A sheet-metal dust box above a router's three spindles needs a removable top that also carries the air cylinders for its shut-off discs and the outlet pipe. With zero at the middle of the main box, which is 414 × 130 mm outside, a nose 104 mm wide runs 90 mm further forward; three cylinders with M16 necks stand at x 0 and ±150, the outlet pipe, 89 mm outside and 2 mm thick, stands over the nose 105 mm in front of centre, and tapped strips inside offer M4 threads at x ±67 and ±197, y ±58. Each cylinder presses its disc down with 104 N, so the lid is pushed up by as much, fine dust must stay in, and 150 lids are made a year.

This is a flat cover with three cylinders pushing it up, so I keep it flat and give it thickness in place of folds. DC01 at 3 mm, between screw rows 116 mm apart, sees about 17 MPa beside a neck's hole from one cylinder's 104 N, and it gives the outlet pipe enough metal to weld to.

The outline matches the box and its nose exactly, so the edge lies on the walls all round. Three 16.4 mm holes take the cylinder necks, which are clamped by nuts from below; the whole set lifts out with the lid when the box has to be cleaned. The outlet opening is 85 mm, the pipe's bore, so no ledge collects chips.

Eight 4.5 mm holes take the M4 screws. None stands over the nose, whose front edge is 97 mm past the nearest screw row and only rests on its wall. If dust escapes there, a foam strip is the remedy. Every opening comes from one laser cut.

The model, in FreeCAD:

```python
"""Manifold lid."""

import FreeCAD as App
import Part
from FreeCAD import Vector

BOTH = (-1, 1)


def row(count, pitch, middle=0):
    return [middle + (k - (count - 1) / 2) * pitch for k in range(count)]


def grid(xs, ys, zs):
    return [(x, y, z) for x in xs for y in ys for z in zs]


def about(*halves):
    return [s * h for h in halves for s in BOTH]


CLEARANCE = {4: 4.5, 5: 5.5, 6: 6.6, 8: 9, 10: 11, 12: 12.5, 16: 17.5}
HEAD_XS = row(3, 150)
SPIGOT_WALL = 2
MANIFOLD_W = 414
MANIFOLD_DEPTH = 130
MANIFOLD_T = 2
LID_T = 3
SNOUT_W = 104
SNOUT_L = 90
DUCT_D = 89
DUCT_Y = -105
LID_STRIP = (10, 6)
LID_SCREWS = about(67, 197)
LID_STRIP_Y = MANIFOLD_DEPTH / 2 - MANIFOLD_T - LID_STRIP[0] / 2
GATE_NOSE = 16
LID_HOLES = grid(LID_SCREWS, about(LID_STRIP_Y), [0])


def manifold_plan(height):
    body = Part.makeBox(MANIFOLD_W, MANIFOLD_DEPTH, height,
                        Vector(-MANIFOLD_W / 2, -MANIFOLD_DEPTH / 2, 0))
    snout = Part.makeBox(SNOUT_W, SNOUT_L, height,
                         Vector(-SNOUT_W / 2, -MANIFOLD_DEPTH / 2 - SNOUT_L, 0))
    return body.fuse(snout).removeSplitter()


def make_manifold_lid():
    lid = manifold_plan(LID_T)
    holes = [Part.makeCylinder((GATE_NOSE + 0.4) / 2, LID_T, Vector(*p))
             for p in grid(HEAD_XS, [0], [0])]
    holes.append(Part.makeCylinder(DUCT_D / 2 - SPIGOT_WALL, LID_T, Vector(0, DUCT_Y, 0)))
    holes += [Part.makeCylinder(CLEARANCE[4] / 2, LID_T, Vector(*p)) for p in LID_HOLES]
    return lid.cut(holes)


result = make_manifold_lid()
Part.show(result)
```
